This cover closes the shoulder of a greeter robot and turns with the arm; 300 are needed a year. Take the level shoulder axis and a plane 1.5 mm outside the torso's side as datums. Inside sits a steel disc, 98.6 mm across, between 7.5 and 12.5 mm from the plane. On the arm's side it is cut away 70 mm wide, from 30 mm off the shoulder axis outward, to let the arm past. From it a leg carries the arm, whose round top, 79 mm across, starts 30 mm from the shoulder axis; the arm's own axis lies 50.5 mm from the plane. Two M5 cap screws with 8.5 mm heads, 17 mm either side of the arm's axis in the direction of the shoulder axis, are put in and tightened from the side opposite the arm. Nothing may stand more than 120 mm outside the plane. Guests may press on it with 40 N.

The cover must slip over the disc, let the arm in from below and let two screws in from above. I make it a moulded ABS cup with a 2.5 mm wall, 105 mm across and 109.5 mm long, closed by a dome.

Its side tapers by 1.4 mm in radius over 74.5 mm, so it leaves the tool. About 0.5 mm stays free round the disc, which centres the cup.

A short sleeve surrounds the arm and ends 53 mm from the shoulder axis. Its hole is 79.5 mm across at the arm's top and widens downward, so the arm enters easily. Once in, the arm locks the cup in place, and the cup needs no screws of its own. Sleeve and hole take a slide in the tool.

Two 9 mm holes opposite the arm pass the 8.5 mm screw heads. They are drilled afterwards.

The part in CadQuery (millimetres):

```python
"""Shoulder cap. A cup that slides over the arm's bracket; the arm, coming in from below, locks it there. A key reaches the arm's screws through its top.

The origin is where the shoulder axis meets the datum plane; z points outward along that axis, and x down along the arm.
TORSO_SIDE, CAP_X, CAP_DOME, CAP_TIP and ARM_X are measured from the robot's middle; the datum plane lies at CAP_X."""

import math
import cadquery as cq

WALL = 2.5
TORSO_SIDE = 156
CAP_D, CAP_X, CAP_DOME, CAP_TIP, CAP_TAPER, CAP_CROWN = 105, TORSO_SIDE + 1.5, 232, 267, 1.4, 68
SLEEVE_D, SLEEVE_END = 86, 53
ARM_X = 208
ARM_D = 79
ARM_START = 30
ARM_SCREW_PITCH = 34
ARM_KEYHOLE = 9


def cone(plane, d0, z0, z1, draft):
    """A round post along a plane's z: d0 across at z0, widening toward z1 by the draft."""
    d1 = d0 + 2 * (z1 - z0) * math.tan(math.radians(draft))
    return cq.Solid.makeCone(d0 / 2, d1 / 2, z1 - z0, plane.toWorldCoords((0, 0, z0)), plane.zDir)


ARM_SOCKET = cq.Plane((0, 0, ARM_X - CAP_X), xDir=(0, 0, 1), normal=(1, 0, 0))  # on the upper arm's axis, in the cap
ARM_SCREWS = [(way * ARM_SCREW_PITCH / 2, 0) for way in (1, -1)]


def barrel(depth):
    """The shoulder cap's barrel and dome as a solid, depth under its outside."""
    r, tip = CAP_D / 2 - depth, CAP_TIP - CAP_X - depth
    crown = CAP_CROWN - depth

    def on_crown(angle):
        a = math.radians(angle)
        return crown * math.sin(a), tip - crown + crown * math.cos(a)

    return (
        cq.Workplane("YZ")
        .moveTo(0, tip)
        .threePointArc(on_crown(18), on_crown(36))
        .tangentArcPoint((r - CAP_TAPER, CAP_DOME - CAP_X), relative=False)
        .lineTo(r, 0)
        .lineTo(0, 0)
        .close()
        .revolve(360, (0, 0), (0, 1))
    )


def arm_hole():
    return cone(ARM_SOCKET, ARM_D + 0.3, ARM_START - 10, 90, 0.7)


def cap_body():
    """The barrel with the short sleeve that surrounds the arm's top."""
    return barrel(0).union(cq.Workplane(obj=cone(ARM_SOCKET, SLEEVE_D, ARM_START - 10, SLEEVE_END, -0.7)))


keyholes = cq.Workplane(ARM_SOCKET).pushPoints(ARM_SCREWS).circle(ARM_KEYHOLE / 2).extrude(-CAP_D)

result = cap_body().cut(barrel(WALL)).cut(cq.Workplane(obj=arm_hole())).cut(keyholes)
```
